We need a see-through cover for the back of a robot hand's hollow palm. Through it people check the connectors, and it must come off for repairs.

Take x from the mount's rear face and z from the wrist's axis. The palm's surface runs straight from an oval at x = 27 (60 wide, 52 high, side arcs of 23 radius) to a shallow arch at x = 85, which is 17.5 high in the middle and 16.5 high at 31 either side, then rounds down at 10.5 radius. The cover continues that surface.

Its recess, seen from above, is 56 wide at x = 27.5 and 66 wide at x = 84.5, with 4 mm corners. The recess is 1.6 deep and has a ledge 1.5 wide, seen from above. From x = 29 to 62 the palm's sides are cut off above a line that climbs from z = 8.6 to 14.8. That narrows the side ledges to 0.9 near x = 40 and lowers the recess's lip. All sizes are in mm.

There is no load but handling, indoors. Five a year.

The surface is strongly curved at the wrist and almost flat at the knuckles. It twists between them, so a flat sheet cannot simply be bent to it. I vacuum-form clear PETG over a buck, which is cheap enough for five a year.

The sheet is 1.5 mm thick. In a 1.6 mm recess that leaves 0.1 mm for a soft sealant under it and brings the outside flush with the palm where forming hardly stretches the sheet. At the wrist 55 mm of flat sheet become 67 mm of curve, which thins it to about 1.5 x 55 / 67 = 1.2 mm, so the outside lies some 0.3 mm low there; that does no harm. Where the palm's sides are cut back, a notch about 1 mm deep stays beside the cover, and sealant fills it. A sealant that peels lets the cover come off again without screws through the narrow ledge.

The outline is 0.4 mm inside the recess all round: 55.2 mm wide at the rear, 65.2 mm at the front and 56.2 mm long, with 3.6 mm corners. That still leaves 1.1 mm resting on the ledge, but only 0.9 - 0.4 = 0.5 mm where the side ledges are narrowest. The surface is steep there, so this is about 1 mm along the slope.

All edges are cut parallel to z, so a router trims the formed sheet in one setting. On the steep sides near the wrist this alone would leave a lower edge of only about 22°, which can cut a finger. Wherever it would be sharper than 45°, from the rear corners to x = 58, the edge therefore ends in a flat about 0.2 mm wide, which is scraped before the cover is handled. At the narrowest place that still leaves some 0.6 mm of the slope in sealant, enough for a cover without load.

CAD program (CadQuery, mm):

```python
"""Window."""

import math
import cadquery as cq

DIGIT_R = 9  # round back, flat palm side
SHEET = 6  # mount plate and wrist ring
WRIST_W, WRIST_H, WRIST_R, WRIST_L = 60, 52, 23, 21  # an oval of four arcs, which stands on the mount plate
LOFT_L = 58
LOFT_X = SHEET + WRIST_L
BAR_X = LOFT_X + LOFT_L
FINGER_PITCH, KNUCKLE_Z, ARCH = 20.4, 6, 0.8  # the two inner fingers lie higher by the arch
RIM, BAR_FLOOR, BAR_EDGE_R = 1.5, 1.8, 1.2
WINDOW_T, WINDOW_FRONT, WINDOW_REAR, WINDOW_R = 1.5, 66, 56, 4
WINDOW_PLAY = 0.4
WINDOW_BLUNT = (62, 13), (56, 12.75), (48, 11.7), (40, 10.35), (30.6, 8.25), (28, 10.2)  # x and z: the sharp lower edges are cut back to this line, which leaves a flat of about 0.2


def polar(r, degrees):
    return cq.Vector(r * math.cos(math.radians(degrees)), r * math.sin(math.radians(degrees)))


def oval_arcs(grow=0.0):
    """The wrist's oval: centre and radius of its side arc and of its top arc, and the angle at which they meet."""
    side, rise = WRIST_W / 2 - WRIST_R, WRIST_H / 2 - WRIST_R
    drop = (side ** 2 - rise ** 2) / (2 * rise)
    return cq.Vector(side, 0), WRIST_R + grow, cq.Vector(0, -drop), drop + WRIST_H / 2 + grow, math.degrees(math.atan2(drop, side))


def mirrored(points):
    return [cq.Vector(-p.x, p.y) for p in reversed(points)]


def section_wire(x, top, runs, bottom):
    """A symmetric section across X: an arc over the top, runs of two points (line) or three (arc) down the side, an arc below."""
    start = mirrored(runs[0])[-1]
    runs = [[start, top, runs[0][0]], *runs, [runs[-1][-1], bottom, mirrored(runs[-1])[0]], *map(mirrored, reversed(runs))]
    section = cq.Workplane("YZ", origin=(x, 0, 0)).moveTo(start.x, start.y)
    for run in runs:
        if len(run) == 2:
            section = section.lineTo(run[1].x, run[1].y)
        else:
            section = section.threePointArc(run[1], run[2])
    return section.close().val()


def wrist_section(x, grow=0.0):
    side, r, top, big, meet = oval_arcs(grow)
    stops = (meet, 0, -22, -meet)  # where the bar's edges run out on the wrist
    runs = [[side + polar(r, a) for a in (a0, (a0 + a1) / 2, a1)] for a0, a1 in zip(stops, stops[1:])]
    return section_wire(x, top + cq.Vector(0, big), runs, cq.Vector(0, -top.y - big))


def bar_section(x, top=0.0, side=0.0):
    """The palm's section at the knuckles; top and side are taken off for the cover's underside."""
    centre, r = cq.Vector(1.5 * FINGER_PITCH, KNUCKLE_Z), DIGIT_R + RIM - side
    high = centre + cq.Vector(0, side - top)
    edge_r, floor = max(BAR_EDGE_R - side, 0.3), DIGIT_R + BAR_FLOOR - side
    corner = centre + cq.Vector(r - edge_r, edge_r - floor)
    runs = [[high + polar(r, a) for a in (86, 43, 0)], [high + polar(r, 0), corner + polar(edge_r, 0)], [corner + polar(edge_r, a) for a in (0, -45, -90)]]
    return section_wire(x, cq.Vector(0, high.y + r + 1.3 * ARCH), runs, cq.Vector(0, centre.y - floor - 0.2))


def palm_loft(top=0.0, side=0.0):
    sections = [wrist_section(LOFT_X, -top), bar_section(BAR_X, top, side)]
    return cq.Workplane(obj=cq.Solid.makeLoft(sections, True))


def window_room(inset):
    front, rear = WINDOW_FRONT / 2 - inset, WINDOW_REAR / 2 - inset
    x0, x1 = LOFT_X + 0.5 + inset, BAR_X - 0.5 - inset
    return (
        cq.Workplane("XY", origin=(0, 0, 1))
        .polyline([(x0, -rear), (x1, -front), (x1, front), (x0, rear)])
        .close()
        .extrude(WRIST_H)
        .edges("|Z")
        .fillet(WINDOW_R - inset)
    )


blunt = (
    cq.Workplane("XZ")
    .polyline([*WINDOW_BLUNT, (WINDOW_BLUNT[-1][0], 0), (WINDOW_BLUNT[0][0], 0)])
    .close()
    .extrude(WRIST_W, both=True)
)

window = (
    palm_loft()
    .intersect(window_room(WINDOW_PLAY))
    .cut(palm_loft(WINDOW_T, WINDOW_T))
    .cut(blunt)
)

result = window
```
